- Lifts one corner of a quadcopter, turning clockwise seen from above.
- Diameter 10 inches (254 mm), pitch 5 inches (127 mm).
- Must give 26 N at 12,900 rpm from 0.49 N m.
- Datum: the motor's propeller seat, a grooved face 12 mm across. A 5 mm shaft rises 16.3 mm from it, threaded M5 from 5.5 mm up.
- The flanged lock nut is 7 mm high and 11.8 mm across.
- Sun, dust, grass strikes and damp air.
- Needed each year: 24,000.

With the diameter, pitch and lift given, I use three blades, up to about 20 mm wide in plan. At 24,000 a year they are moulded in one piece with the hub.

At full speed a blade of about 4.5 g, centred 55 mm out, pulls 0.0045 × 0.055 × 1,351² = 450 N. Over 38 mm² near the root that is 12 MPa. Lift adds some 40 MPa of bending if the relief from spinning is ignored. PA6-GF30 has about twice that strength, and is far stiffer than an unfilled plastic.

Blades thin from 3.7 mm near the hub to 1 mm at the tip. Close to the hub a true helix would stand too steep for a 7.5 mm hub, so the angle eases off there.

The hub clears the start of the thread by 2 mm and leaves room for the whole nut. Six pockets from below split its 6 mm wall into walls of about 1.7 mm, against sink marks and voids.

CAD program (build123d, mm):

```python
"""Propeller CW."""

import math
from functools import cache
from build123d import *

PROP_PITCH = 127
BLADES = 3
HUB_D, HUB_HIGH, HUB_BORE, HUB_DRAFT = 17, 7.5, 5.02, 1
HUB_POCKETS, HUB_POCKET_D, HUB_POCKET_AT, HUB_POCKET_DEEP = 6, 2.6, 5.5, 5
BLADE_EDGE, BLADE_CAMBER = 0.5, 0.035
ROOT_ANGLES = {5: 17, 12: 23, 20: 29, 29: 30.5}  # the root eases off from the helix
BLADE = [(5, 5.4, -5.4, 5.4), (12, 6.8, -6.2, 3.7), (20, 8.2, -7.6, 3.1), (29, 9.2, -9.2, 2.9), (38, 9.8, -9.8, 2.7), (50, 10.3, -9.1, 2.5),
         (65, 10.3, -7.7, 2.2), (80, 9.8, -6.4, 2.0), (95, 8.6, -5.1, 1.7), (108, 6.9, -4.1, 1.5), (118, 5.1, -3.2, 1.3), (124, 3.4, -2.6, 1.1), (127, 1.2, -2.0, 1.0)]
UP = (Align.CENTER, Align.CENTER, Align.MIN)


def rounded(corners, radius=0):
    """A face through corners (x, y) or (x, y, radius)."""
    spots, arcs = [Vector(c[0], c[1]) for c in corners], []
    for k, corner in enumerate(corners):
        r, at = corner[2] if len(corner) > 2 else radius, spots[k]
        back, on = (spots[k - 1] - at).normalized(), (spots[(k + 1) % len(spots)] - at).normalized()
        half = math.acos(back.dot(on)) / 2
        arcs.append((at + back * (r / math.tan(half)), at + (back + on).normalized() * (r / math.sin(half) - r), at + on * (r / math.tan(half))))
    edges = []
    for before, arc in zip(arcs[-1:] + arcs, arcs):
        if (arc[0] - before[2]).length > 1e-6:
            edges.append(Edge.make_line(before[2], arc[0]))
        if (arc[2] - arc[0]).length > 1e-6:
            edges.append(Edge.make_three_point_arc(*arc))
    face = Face(Wire(edges))
    return face if face.normal_at().Z > 0 else -face


def turned(profile):
    """A half section through (radius, z), ready to revolve about z."""
    return Plane.XZ * rounded(profile)


def blade_point(row, share, face, hand):
    """A point of a blade's section: share 0 is the leading edge and 1 the trailing; face 1 is its top, -1 its underside, 0 its mean line."""
    r, lead, trail, thick = row
    angle = math.radians(ROOT_ANGLES[r]) if r in ROOT_ANGLES else math.atan(PROP_PITCH / (2 * math.pi * r))
    wide = lead - trail
    mean = HUB_HIGH / 2 + wide * ((0.5 - share) * math.tan(angle) - BLADE_CAMBER * (2 * share - 1) ** 2)
    half = BLADE_EDGE / 2 + (thick / math.cos(angle) - BLADE_EDGE) / 2 * 2.6 * math.sqrt(share) * (1 - share)
    return Vector(r, hand * (lead - share * wide), mean + face * half)


def blade_section(row, hand):
    shares = (0, 0.03, 0.12, 0.3, 0.5, 0.75, 1)
    top, under = ([blade_point(row, share, face, hand) for share in shares] for face in (1, -1))
    spline = lambda points: Edge.make_spline(points, parameters=[math.sqrt(share) for share in shares])
    return Wire([spline(top), Edge.make_line(top[-1], under[-1]), spline(under), Edge.make_line(under[0], top[0])])


@cache
def make_propeller(hand):
    """hand: 1 turns anticlockwise from above, -1 clockwise."""
    r, lean = HUB_D / 2, HUB_HIGH / 2 * math.tan(math.radians(HUB_DRAFT))
    blade = Solid.make_loft([blade_section(row, hand) for row in BLADE])
    with BuildPart() as propeller:
        revolve(Rot(0, 0, 180) * turned([(0, 0), (r - lean, 0, 0.5), (r, HUB_HIGH / 2), (r - lean, HUB_HIGH, 0.5), (0, HUB_HIGH)]), Axis.Z)
        with PolarLocations(0, BLADES):
            add(blade)
        with PolarLocations(HUB_POCKET_AT, HUB_POCKETS, start_angle=180 / HUB_POCKETS):
            Cone(HUB_POCKET_D / 2, HUB_POCKET_D / 2 - 0.1, HUB_POCKET_DEEP, align=UP, mode=Mode.SUBTRACT)
        Hole(HUB_BORE / 2)
    return propeller.part


result = make_propeller(-1)
```
